One end of a small machine table, a 70 mm wide aluminium profile, needs a closing part that also takes the lead screw's thrust: 550 N either way at a stall. Positions are across and up from the screw's axis. The profile's top is 19.5 mm up, and it has M3 threads at (±21.5, 5) and 2 mm dowels at (±12.5, 14.5), standing 4 mm out. Its underside lies 0.5 mm above the axis, and a channel for the lead screw, 34.6 mm wide about the middle, runs up to 8 mm above the axis. Three T-slots, 12 mm wide and 7.5 mm deep, lie 25 mm apart about the middle and must stay open here for clamps. A 19 x 6 mm ball bearing sits flush with the inner face, and an M6 lock nut, 11.5 mm over its corners, turns outside it. Two 4 x 16 mm pins at (±19.5, -3.5) must stand 11 mm inward to stop the slide. Below, there is free room down to 15 mm under the axis. Yearly need: 2,000.

Accurate bores on one face settle the process: the plate is milled from 8 mm 6061-T6 and anodised black. The bearing's seat is 18.98 mm, a light press, so the outer ring stays still when thrust reverses. It is 6 mm deep and leaves a 2 mm lip with a 14.5 mm bore, wide enough for the lock nut to turn.

The lip takes outward thrust. For inward thrust, two M4 screws at 12.6 mm from the axis hold the ring with 8 mm heads, which lap it by 0.9 mm.

The slot notches are 12.8 x 7.8 mm with square corners, so they clear the slots' whole section. The middle one ends 2.2 mm above the bearing seat. The stop pins are pressed 5 mm deep into blind holes, whose 3 mm floors back them up. The profile's screws are countersunk, and the dowels have 0.03 mm of play. The lower edge is 12 mm under the axis.

The part in build123d (millimetres):

```python
"""X idle plate."""

from build123d import *

Y_AXIS, X_AXIS = 12, 23.5  # heights of the lead screws
CLEAR = {3: 3.4, 4: 4.5}  # clearance holes
LEAD_IN = 0.3
MOTOR_WAY = {"y": -1, "x": 1}  # the end of each profile that carries its motor
BASE_W = 94
RAIL_X = 2
PLATE_T = 8
TABLE_W = 70
TABLE_TOP = 43
SLOT_PITCH = 25
SLOT_H = 5
SLOT_LIP = 2.5
SLOT_DEEP = SLOT_LIP + SLOT_H
PLATE_UP, PLATE_DOWN = TABLE_TOP - X_AXIS, Y_AXIS  # above and below the screw
EAR_H, EAR_R, PLATE_R = 24, 2.2, 0.5
NOTCH_W, NOTCH_DEEP = 12.8, SLOT_DEEP + 0.3  # square-cornered, clear of the T-slots' whole section
BEARING_D = 19
BEARING_B = 6
SHOULDER_D, BEARING_PRESS = 14.5, 0.02  # a seat in the tight part of N7 keeps the outer ring still when the thrust reverses
KEEPER_X = 12.6
KEEPER_D = 4
STOP_PIN_D = 4
STOP_PIN_DEEP = 5
STOP_PIN_AT = (19.5, -3.5)
END_SCREW_D = 3
SINK_D = 6.8
PORTS = {"y": (RAIL_X, 44.6, 8.8), "x": (0, 43, 28.5)}  # middle, pitch and height of each pair, in the profile's section
DOWEL_D = 2
DOWEL_DEEP = 5
DOWEL_PLAY = 0.03
DOWEL_PRESS = 0.02
DOWELS = {"y": (RAIL_X, 42.2, 2.5), "x": (0, 25, 38)}
UP = (Align.CENTER, Align.CENTER, Align.MIN)


def pair(x, y):
    return [(-x, y), (x, y)]


def mirrored(half):
    """An outline that is symmetric about its second axis, from its right half."""
    return half + [(-u, v) for u, v in reversed(half)]


def on_end(holes, axis, way):
    """A pair of holes of a profile's section, in the plane of one end."""
    middle, pitch, z = holes[axis]
    turn, height = (-way, Y_AXIS) if axis == "y" else (way, X_AXIS)
    return [(turn * middle + side * pitch / 2, z - height) for side in (-1, 1)]


def plate_outline(name):
    """Corners (x, y, radius) of an end plate, anticlockwise."""
    half, wide, low, ear = TABLE_W / 2, BASE_W / 2, -PLATE_DOWN, EAR_H - PLATE_DOWN
    right = {"y idle": [(wide, low), (wide, ear)],
             "y motor": [(wide, low), (wide, ear), (half, ear), (half, PLATE_UP)]}.get(name, [(half, low), (half, PLATE_UP)])
    return [(x, y, EAR_R if (abs(x), y) == (half, ear) else PLATE_R) for x, y in mirrored(right)]


def plate_blank(axis, way):
    corners = plate_outline(f"{axis} {'motor' if way == MOTOR_WAY[axis] else 'idle'}")
    with BuildPart() as plate:
        with BuildSketch() as face:
            Polygon(*[(x, y) for x, y, _ in corners], align=None)
            for x, y, radius in corners:
                fillet(face.vertices().sort_by_distance((x, y, 0))[0], radius)
        extrude(amount=-PLATE_T)
        with Locations(*on_end(PORTS, axis, way)):
            CounterSinkHole(CLEAR[END_SCREW_D] / 2, SINK_D / 2, counter_sink_angle=90)
        with Locations(*[(x, y, -PLATE_T) for x, y in on_end(DOWELS, axis, way)]):
            Cylinder((DOWEL_D + DOWEL_PLAY) / 2, DOWEL_DEEP, align=UP, mode=Mode.SUBTRACT)
            Cone(DOWEL_D / 2 + LEAD_IN, DOWEL_D / 2, LEAD_IN, align=UP, mode=Mode.SUBTRACT)
    return plate.part


def idle_plate(axis):
    with BuildPart() as plate:
        add(plate_blank(axis, -MOTOR_WAY[axis]))
        Hole(SHOULDER_D / 2)
        with Locations((0, 0, -PLATE_T)):
            seat = (BEARING_D - BEARING_PRESS) / 2
            Cylinder(seat, BEARING_B, align=UP, mode=Mode.SUBTRACT)
            Cone(seat + LEAD_IN, seat, LEAD_IN, align=UP, mode=Mode.SUBTRACT)
        with Locations(*pair(KEEPER_X, 0)):
            Hole(KEEPER_D / 2)
    return plate.part


pin = (STOP_PIN_D - DOWEL_PRESS) / 2
with BuildPart() as plate:
    add(idle_plate("x"))
    with BuildSketch():
        with Locations((0, PLATE_UP)), GridLocations(SLOT_PITCH, 0, 3, 1):
            Rectangle(NOTCH_W, 2 * NOTCH_DEEP)
    extrude(amount=-PLATE_T, mode=Mode.SUBTRACT)
    with Locations(*[(x, y, -PLATE_T) for x, y in pair(*STOP_PIN_AT)]):
        Cylinder(pin, STOP_PIN_DEEP, align=UP, mode=Mode.SUBTRACT)
        Cone(pin + LEAD_IN, pin, LEAD_IN, align=UP, mode=Mode.SUBTRACT)

result = plate.part
```
